The tail of a camera quadcopter opens so that the pilot can change the battery by hand. Datum: middle of the body's level joint; tail to +y, z up.
- Outside: continues the supplied body surface from the mouth at y 80 to the tail's end at y 99.
- Hinge: a 2.2 mm screw along x at y 82, z -32.6, between two lugs 8.5 mm apart.
- Upper shell: its top is at about z 20 near the mouth. A slot 12.8 mm wide runs from y 64.5 to a catching edge at y 72.
- Battery: ends at y 78.5. A foam pad, 36 x 14 x 6 mm, centred at z -18, is to be squeezed to 4.5 mm behind it.
- Mated power plugs: 24 x 15.6 x 8.1 mm, stowed behind the battery from y 83 at z 0.
- Opens without tools, with no loose parts; 20,000 a year.

A hinge below and a spring catch above keep the door on the aircraft and need no tool. It is moulded in PC-ABS, which can also serve as the spring, with a 1.8 mm wall.

- The catch is a tongue 12 mm wide and about 1.5 mm thick, freed by a slit on each side. It rises from inside the door's back and reaches over the shell.
- Its 1.2 mm barb sits about 0.9 mm deep in the slot. Lifting it 1.2 mm over a 16.6 mm lever strains the root by 1.5 x 1.5 x 1.2 / 16.6², about 1 %.
- The tip ends at y 68, so 3.5 mm of the slot stays open for a fingernail.
- An 8 mm knuckle with a 2.5 mm bore turns on the hinge screw.
- Six ribs, tapering from about 1.4 mm thick at the door's back to 1.1 mm, end at y 83 and back the foam. They stop at z -11, below the stowed plugs.

The model, in build123d:

```python
"""Battery door."""

import math
from functools import cache
from build123d import *

WALL = 1.8
DRAFT, PIN_DRAFT = 1.0, 0.6
NOTCH_DRAFT = 3
BELLY = -30
BLUFF, ROUND, GABLED, FLARED, BOWL = (0.06, 0.7, 0.7), (0.08, 0.6, 0.58), (0.22, 0.5, 0.42), (0.25, 0.5, 0.4), (0.16, 0.7, 0.5)
ARM = [
    ((41, 60.5), (54, 13), (26, 36, 20.5), (23, 38, BELLY), GABLED, FLARED),
    ((50, 63), (63, 29), (45, 43, 17), (43, 45, -17), GABLED, FLARED),
    ((65, 72), (77, 48), (66, 57, 14), (65, 58, -11.3), GABLED, ROUND),
    ((80, 84), (92, 65), (85, 74, 12), (84, 75, -10.6), GABLED, ROUND),
    ((94, 97), (106, 81), (100, 88, 11), (99, 90, -11), GABLED, ROUND),
    ((106, 109.5), (119.5, 95), (112, 101, 10), (112, 103, -12), GABLED, ROUND),
    ((112.5, 119), (131, 106.5), (121, 111, 10), (121, 112, -14), GABLED, ROUND),
    ((114, 130), (141, 118), (127.5, 124, 11), (127.5, 124, -15), BLUFF, ROUND),
]
NOSE = [
    ((0, -84), (0, -76, 15.5), (0, -60, BELLY), ROUND, BOWL),
    ((16, -83), (12, -75.5, 15.5), (11, -60, BELLY), ROUND, BOWL),
    ((27, -80), (18.5, -73, 16.5), (19, -59, BELLY), ROUND, BOWL),
    ((32, -73), (21, -65, 18), (22, -55, BELLY), ROUND, BOWL),
    ((35.5, -65), (23.5, -51, 19.5), (23, -48, BELLY), ROUND, BOWL),
]
TAIL = [
    ((0, 99), (0, 60, 20.5), (0, 78, BELLY), BLUFF, BLUFF),
    ((17, 98), (9, 59.5, 20.5), (11, 77.5, BELLY), BLUFF, BLUFF),
    ((30, 92), (17, 57, 20.5), (20, 75, BELLY), BLUFF, BLUFF),
    ((34, 80), (21.5, 52, 20.5), (23, 66, BELLY), BLUFF, BLUFF),
    ((36, 67), (24, 45, 20.5), (23, 53, BELLY), ROUND, BOWL),
]
WAIST = ((52, 0), (27, 0, 21), (23, 0, BELLY), GABLED, FLARED)
CORNERS = [(-1, -1), (1, -1), (1, 1), (-1, 1)]
GAP = 0.15  # seam round every cover
SMALL_CLEAR = 2.5
BATTERY, BATTERY_AT = (43, 135, 32), (0, 11, -27.4)  # placed by the middle of its underside
BATTERY_FRONT, BATTERY_REAR = (BATTERY_AT[1] + way * BATTERY[1] / 2 for way in (-1, 1))
MOUTH = 80
HINGE, HINGE_R, HINGE_LENGTH, KNUCKLE = (0, 82, -32.6), 2.4, 19, 8
DOOR_RIBS = range(-15, 16, 6)
LATCH = [(87.4, 14.2), (84.5, 17.2), (MOUTH, 19.1), (72, 20.3)]  # underside of the door's tongue, root to catch: y, z
LATCH_BACK = [(90.7, 14.2), (85.5, 18.4), (80.5, 20.6), (72, 21.8), (68, 22)]  # its back, 1.5 above, root to tip
LATCH_WIDTH = 12
LATCH_SLIT = 1.3
LATCH_BARB = 1.2
LATCH_ROOT = LATCH[0][1] + 0.4
LATCH_TIP = LATCH_BACK[-1][0]
PAD = (36, 14, 6)
PAD_FITTED = 4.5
PADS_Z = (-8.5, -18)


def flip(point, sx, sy=1):
    return Vector(sx * point[0], sy * point[1], *point[2:])


def on_bezier(p, t):
    return p[0] * (1 - t) ** 3 + p[1] * 3 * t * (1 - t) ** 2 + p[2] * 3 * t * t * (1 - t) + p[3] * t**3


def arch(seam, top, shape, slope=Vector()):
    """The four poles of a section from the seam to the crown or keel; slope is that of the ridge it ends on."""
    lean, flank, crown = shape
    run = Vector(top.X - seam.X, top.Y - seam.Y)
    return [seam, seam + run * lean + Vector(0, 0, top.Z * flank), top - run * crown - Vector(0, 0, crown * run.dot(slope)), top]


def arm_arches(edge, side, sx, sy):
    """Sections of one flank of an arm, root first: edge 0 is the nose or tail side, 1 the waist side."""
    tops, out = [flip(row[2 if side > 0 else 3], sx, sy) for row in ARM], []
    for k, row in enumerate(ARM):
        way = tops[min(k + 1, len(ARM) - 1)] - tops[max(k - 1, 0)]
        slope = Vector(way.X, way.Y) * (way.Z / (way.X**2 + way.Y**2)) if k else Vector()
        out.append(arch(flip(row[edge], sx, sy), tops[k], row[4 if side > 0 else 5], slope))
    return out


def bays(side):
    """The sections of the four flanks, each from one pod to the next: nose, right waist, tail, left waist."""
    def across(rows, signs):
        return [arch(flip(r[0], s), flip(r[1 if side > 0 else 2], s), r[3 if side > 0 else 4]) for r, s in zip(rows, signs)]

    middles = [across(NOSE[:0:-1] + NOSE, [-1] * 4 + [1] * 5), across([WAIST], [1]), across(TAIL[:0:-1] + TAIL, [1] * 4 + [-1] * 5), across([WAIST], [-1])]
    return [arm_arches(k % 2, side, *CORNERS[k])[::-1] + middles[k] + arm_arches(k % 2, side, *CORNERS[(k + 1) % 4]) for k in range(4)]


def sunk(bay, depth, side):
    """The same sections, depth under the surface; each stays in its own upright plane."""
    out = []
    for k, p in enumerate(bay):
        before, after = bay[max(k - 1, 0)], bay[min(k + 1, len(bay) - 1)]
        inward, moves = Vector(p[3].X - p[0].X, p[3].Y - p[0].Y).normalized(), []
        for t in (0, 1 / 3, 2 / 3, 1):
            up = (on_bezier(p, t + 0.001) - on_bezier(p, t - 0.001)).normalized()
            normal = (on_bezier(after, t) - on_bezier(before, t)).cross(up).normalized()
            way = {0: inward, 1: Vector(0, 0, -side)}.get(t, inward * (up.Z * side) - Vector(0, 0, up.dot(inward) * side))
            level = t == 1 and len(ARM) - 1 <= k <= len(bay) - len(ARM)
            moves.append(way * (depth if level else depth / abs(way.dot(normal))))
        a, b, c, d = moves
        out.append([q + m for q, m in zip(p, (a, (a * -5 + b * 18 - c * 9 + d * 2) / 6, (a * 2 - b * 9 + c * 18 - d * 5) / 6, d))])
    return out


def faired(rows):
    """Pole nets of the patches that run smoothly through the rows."""
    last = len(rows) - 1
    ways = [[(b - a) / (6 if 0 < k < last else 3) for a, b in zip(rows[max(k - 1, 0)], rows[min(k + 1, last)])] for k in range(last + 1)]
    return [[list(rows[k]), [p + w for p, w in zip(rows[k], ways[k])], [p - w for p, w in zip(rows[k + 1], ways[k + 1])], list(rows[k + 1])] for k in range(last)]


def sewn(faces):
    solid = Solid(Shell(faces))
    return solid if solid.volume > 0 else Solid(solid.wrapped.Reversed())


@cache
def fairing(side, depth):
    """Fuselage and arms above (side 1) or below (-1) the seam, depth under the outer surface."""
    flanks, root = [sunk(bay, depth, side) for bay in bays(side)], len(ARM) - 1
    faces, seam, deck = [], [], []
    for bay, following in zip(flanks, flanks[1:] + flanks[:1]):
        for k in range(len(ARM)):
            bay[-1 - k][3] = following[k][3]
    for bay, following in zip(flanks, flanks[1:] + flanks[:1]):
        nets = faired(bay)
        for net, near, at, far in ((nets[root - 1], 2, 3, 0), (nets[root], 1, 0, 3), (nets[-root - 1], 2, 3, 0), (nets[-root], 1, 0, 3)):
            step = (net[far][3] - net[at][3]) / 3  # ridge and deck meet in a corner
            net[near][3] = net[at][3] + Vector(step.X, step.Y)
        faces += [Face.make_bezier_surface(net) for net in nets]
        tip = Edge.make_line(bay[-1][0], following[0][0])
        faces.append(Face(Wire([Edge.make_bezier(*bay[-1]), Edge.make_bezier(*following[0]), tip])))
        seam += [*(Edge.make_bezier(*(row[0] for row in net)) for net in nets), tip]
        deck += [[row[3] for row in net] for net in nets[root:-root]]
    if side > 0:
        hatch = [[Vector(p.X / 2, p.Y / 2, 26 - depth) for p in poles] for poles in deck]
        faces += [Face.make_bezier_surface([a, b]) for a, b in zip(deck, hatch)]
        deck = hatch
    return sewn([*faces, Face(Wire(seam)), Face(Wire([Edge.make_bezier(*poles) for poles in deck]))])


def post(x, y, foot, head, d, draft=DRAFT):
    """A drafted pin, d across at the height head, that widens toward the height foot."""
    plane = Plane((x, y, head), z_dir=(0, 0, foot - head))
    return Solid.make_cone(d / 2, d / 2 + abs(foot - head) * math.tan(math.radians(draft)), abs(foot - head), plane) if draft else Solid.make_cylinder(d / 2, abs(foot - head), plane)


def bar(x, y, z, draft=0.0):
    """A block between pairs of coordinates; with draft it narrows from the first height to the second."""
    inset, (x0, x1), (y0, y1) = abs(z[1] - z[0]) * math.tan(math.radians(draft)), sorted(x), sorted(y)
    if not draft:
        return Solid.make_box(x1 - x0, y1 - y0, abs(z[1] - z[0]), Plane((x0, y0, min(z))))
    foot, head = ([(x0 + i, y0 + i, h), (x1 - i, y0 + i, h), (x1 - i, y1 - i, h), (x0 + i, y1 - i, h)] for i, h in ((0, z[0]), (inset, z[1])))
    return sewn([Face(Wire.make_polygon(side)) for side in (foot, head, *([foot[k - 1], foot[k], head[k], head[k - 1]] for k in range(4)))])


def prism(corners, foot, head, grow=0.0):
    """An upright prism over a polygon, grown all round."""
    with BuildPart() as part:
        with BuildSketch(Plane.XY.offset(foot)):
            with BuildLine():
                Polyline(*corners, close=True)
            make_face()
            if grow:
                offset(amount=grow, kind=Kind.INTERSECTION)
        extrude(amount=head - foot, dir=(0, 0, 1))
    return part.part


def handed(corners, sx):
    return [(sx * x, y) for x, y in corners]


def hinge_bore(d, x0=-HINGE_LENGTH, x1=HINGE_LENGTH):
    return Plane.YZ * post(*HINGE[1:], x0, x1, d, 0)


def latch_slot():
    """Its slits widen from the tongue's root to the rim."""
    rear = MOUTH + 14
    side = [(LATCH_WIDTH / 2 + LATCH_SLIT + (LATCH_BACK[0][0] - y) * math.tan(math.radians(NOTCH_DRAFT)), y) for y in (MOUTH - 1, rear + 1)]
    return Plane.XZ * bar((-LATCH_WIDTH, LATCH_WIDTH), (LATCH_ROOT, 25), (-MOUTH, -rear), PIN_DRAFT) & prism(side + handed(side[::-1], -1), 0, 30)


def latch_tongue():
    """Its barb drops into a slot of the upper shell; a nail under its tip lifts it out."""
    half, (catch, z) = LATCH_WIDTH / 2, LATCH[-1]
    with BuildPart() as tongue:
        with BuildSketch(Plane.YZ):
            Polygon(*LATCH_BACK, (LATCH_TIP, z + 0.6), (catch - 1.4, z - LATCH_BARB), (catch - 0.35, z - LATCH_BARB), *LATCH[::-1], align=None)
        extrude(amount=half, both=True, dir=(1, 0, 0))
        add(Plane.XZ * bar((-half, half), (0, 30), (-LATCH_BACK[0][0], -LATCH_TIP), PIN_DRAFT), mode=Mode.INTERSECT)
    return tongue.part


front = MOUTH + GAP
with BuildPart() as room:
    add([fairing(1, WALL), fairing(-1, WALL)])
    add([Plane.XZ * bar((x - 0.75, x + 0.75), (BELLY, PADS_Z[1] + PAD[1] / 2), (-100, -BATTERY_REAR - PAD_FITTED), 0.6) for x in DOOR_RIBS], mode=Mode.SUBTRACT)  # they back the pad
with BuildPart() as door:
    add([fairing(1, 0.0), fairing(-1, 0.0)])
    add(bar((-50, 50), (front, 110), (-40, 30)), mode=Mode.INTERSECT)
    add(latch_slot(), mode=Mode.SUBTRACT)
    add(latch_tongue())
    with BuildSketch(Plane.YZ):
        with Locations(HINGE[1:]):
            Circle(HINGE_R)
        Polygon(HINGE[1:], (HINGE[1] + HINGE_R, HINGE[2]), (HINGE[1] + 4, BELLY + 1.8), (front, BELLY + 1), (front, HINGE[2] + 1), align=None)
    extrude(amount=KNUCKLE / 2, both=True, dir=(1, 0, 0))
    add([room.part, hinge_bore(SMALL_CLEAR)], mode=Mode.SUBTRACT)

result = door.part
```
